The fixed part of a drone's tailplane fills the 398 mm between two tail booms and carries the elevator. Measure from the leading edge, the underside and the left end. Two carbon tubes, 5 x 3 mm, cross it from boom to boom at 77 mm aft and 9 up, and at 190 aft and 6 up. The elevator, 392 mm long, hinges on the upper skin at 237 mm aft with a gap of 1 mm. A servo of 30 x 10 x 35 mm lies flat inside; its shaft is 134 mm aft and 14 mm under the upper skin, its arm, 177 to 179.5 mm from the left end, drives a pushrod at 184 mm, and it is reached from above. Its lead comes in from the left boom, through a 15 mm hole 118 mm aft and 7 up. Film will cover both faces, in rain. The air presses down with up to 55 N. We build 20 a year.

The tubes take the bending: 55 N x 398 mm / 8 = 2.7 N m, or 256 MPa even if one tube of 10.7 mm³ takes it all. The core only has to give the shape and keep film, tubes and servo in place, so it is foam, routed from a block without a mould.

The section has a flat underside, so the block lies steady, and a flat upper side toward the hinge. It is 28 mm deep at most and about 9 mm at the hinge.

From below, cells are hollowed until about 4 mm of foam is left under the upper skin; ahead of the front tube, where the skin curves, their floors are stepped and leave 3 to 10 mm. Webs stay beside both tubes, between neighbouring cells and for 10 mm ahead of the hinge, where the tape pulls. The tubes lie in round-bottomed grooves, also open below.

The servo's pocket opens upward and leaves 3.7 mm of foam beneath. A channel 5 mm wide and 10 mm deep brings the lead from the left end to a 14 mm well beside the servo.

The part in CadQuery (millimetres):

```python
"""Stabiliser."""

import math
import cadquery as cq

CHORD, SPAN, HINGE = 302, 398, 65  # chord to the sharp edge, span, hinge ahead of the sharp edge
DECK_SLOPE, DECK_START, NOSE_HEIGHT = 0.135, 0.35, 0.022  # the upper side is flat behind DECK_START
UPPER_NOSE = [(0, NOSE_HEIGHT), (0, 0.055), (0.16, DECK_SLOPE * (1 - 0.16)), (DECK_START, DECK_SLOPE * (1 - DECK_START))]  # Bezier points, in chords
LOWER_NOSE = [(0, NOSE_HEIGHT), (0, 0.006), (0.018, 0), (0.042, 0)]
SPAR_AT = 0.255
SPAR_D = 5
LEAD_W, LEAD_DEPTH, LEAD_WELL = 5, 10, 14  # channels for the servo leads
STABILISER_SPARS = [(77, 9), (190, 6)]  # x, z in the panel
CELL_ROOF, CELL_RADIUS, CELL_STEPS, SPAR_WEB, HINGE_WEB = 4, 10, (0.055, 0.135), 5, 10  # the cores are hollowed from below, for the shop's dense foam
CELL_FLAT = 0.32  # ahead of this share of the chord the upper side curves away, and a cell's floor steps down with it
NOSE_CELLS = [(8, 131), (137, 261), (267, 390)]  # from y, to y
HINGE_X = CHORD - HINGE
DECK_CELLS = [  # from y, to y, from x or the spar, to x
    (8, 124, None, 181), (199, 292, None, 181), (298, 390, None, 181),
    *[(y0, y1, 196, HINGE_X - HINGE_WEB) for y0, y1 in NOSE_CELLS]]
HINGE_GAP = 1
SERVO, SERVO_SHAFT, SERVO_SINK = (30, 10, 35), 8, 14  # length, thickness, height; shaft from its end; shaft under the skin
ARM_T = 2.5
ARM_GAP = 4
BALL_FOOT = 4.5
ROD_Y, SERVO_X = 184, 134  # pushrod, servo shaft
CUTTER_R = 5  # corners of routed pockets


def on_deck(x):
    """Height of the flat upper side at x."""
    return DECK_SLOPE * (CHORD - x)


def bezier(points, t):
    """Point of a cubic Bezier curve."""
    weights = ((1 - t) ** 3, 3 * t * (1 - t) ** 2, 3 * t * t * (1 - t), t ** 3)
    return tuple(sum(w * p[i] for w, p in zip(weights, points)) for i in (0, 1))


def crest(along):
    """Height of the curved upper side, in chords."""
    return min((bezier(UPPER_NOSE, k / 2000) for k in range(2001)), key=lambda spot: abs(spot[0] - along))[1]


def pocket(plane, x0, x1, y0, y1, depth, radius=CUTTER_R):
    """A routed pocket with round corners, from its floor up (or down, if depth is negative)."""
    outline = (
        cq.Sketch()
        .push([((x0 + x1) / 2, (y0 + y1) / 2)])
        .rect(x1 - x0, y1 - y0)
        .reset()
        .vertices()
        .fillet(radius)
    )
    return plane.placeSketch(outline).extrude(depth)


# The panel's section ahead of the hinge
upper, lower = ([(x * CHORD, z * CHORD) for x, z in nose] for nose in (UPPER_NOSE, LOWER_NOSE))
rear_x = HINGE_X - HINGE_GAP / 2
core = (
    cq.Workplane("XZ")
    .bezier(upper)
    .lineTo(rear_x, on_deck(rear_x))
    .lineTo(rear_x, 0)
    .lineTo(*lower[-1])
    .bezier(lower[-2::-1], includeCurrent=True)
    .close()
    .extrude(-SPAN)
)

# Cells ahead of the spar
for y0, y1 in NOSE_CELLS:
    for front in CELL_STEPS:
        depth = round(crest(front) * CHORD - CELL_ROOF + 0.5)
        core = core.cut(pocket(cq.Workplane("XY"), front * CHORD, SPAR_AT * CHORD - SPAR_WEB, y0, y1, depth, CELL_RADIUS))

# The floor of the cells behind the spar, parallel to the flat upper side
normal = cq.Vector(DECK_SLOPE, 0, 1).normalized()
cell_plane = cq.Plane(
    origin=cq.Vector(HINGE_X, 0, on_deck(HINGE_X)) - normal * CELL_ROOF,
    xDir=(1, 0, -DECK_SLOPE),
    normal=normal,
)

# Cells behind the spar
spar_x = SPAR_AT * CHORD + SPAR_WEB
fall = on_deck(spar_x) - crest(spar_x / CHORD) * CHORD
for y0, y1, front, rear in DECK_CELLS:
    steps = [(front, 0)] if front else [(spar_x, math.ceil(2 * fall) / 2), (CELL_FLAT * CHORD, 0)]
    for x, drop in steps:
        x0, x1 = (cell_plane.toLocalCoords(cq.Vector(end, 0, 0)).x for end in (x, rear))
        floor = cq.Workplane(cell_plane).workplane(offset=-drop)
        core = core.cut(pocket(floor, x0, x1, y0, y1, -70, CELL_RADIUS))

# Pockets for the servo's case and for its arm
shaft_z = round(on_deck(SERVO_X) - SERVO_SINK, 1)
face = ROD_Y - BALL_FOOT - ARM_T - ARM_GAP
case_x, case_y = SERVO_X + SERVO_SHAFT - SERVO[0] - 6, face - SERVO[2] - 8
floor = cq.Workplane("XY", origin=(0, 0, shaft_z - SERVO[1] / 2))
core = core.cut(pocket(floor, case_x, SERVO_X + SERVO_SHAFT + 6, case_y, ROD_Y + 9, 40))
core = core.cut(pocket(floor, SERVO_X - 24, SERVO_X + 30, ROD_Y - 10, ROD_Y + 9, 40))

# Where the servo's lead drops into the channel of the underside
well_x, well_y = case_x + 12, case_y + LEAD_WELL / 2
core = core.cut(
    cq.Workplane("XY")
    .center(well_x, (well_y - LEAD_W) / 2)
    .slot2D(well_y + 2 * LEAD_W, LEAD_W, 90)
    .extrude(LEAD_DEPTH)
)
core = core.cut(cq.Workplane("XY").center(well_x, well_y).circle(LEAD_WELL / 2).extrude(60))

# Round-bottomed grooves for the spars, open toward the underside
core = core.cut(
    cq.Workplane("XZ", origin=(0, -5, 0))
    .pushPoints([(x, z - SPAR_D) for x, z in STABILISER_SPARS])
    .slot2D(3 * SPAR_D, SPAR_D, 90)
    .extrude(-(SPAN + 10))
)

result = core
```
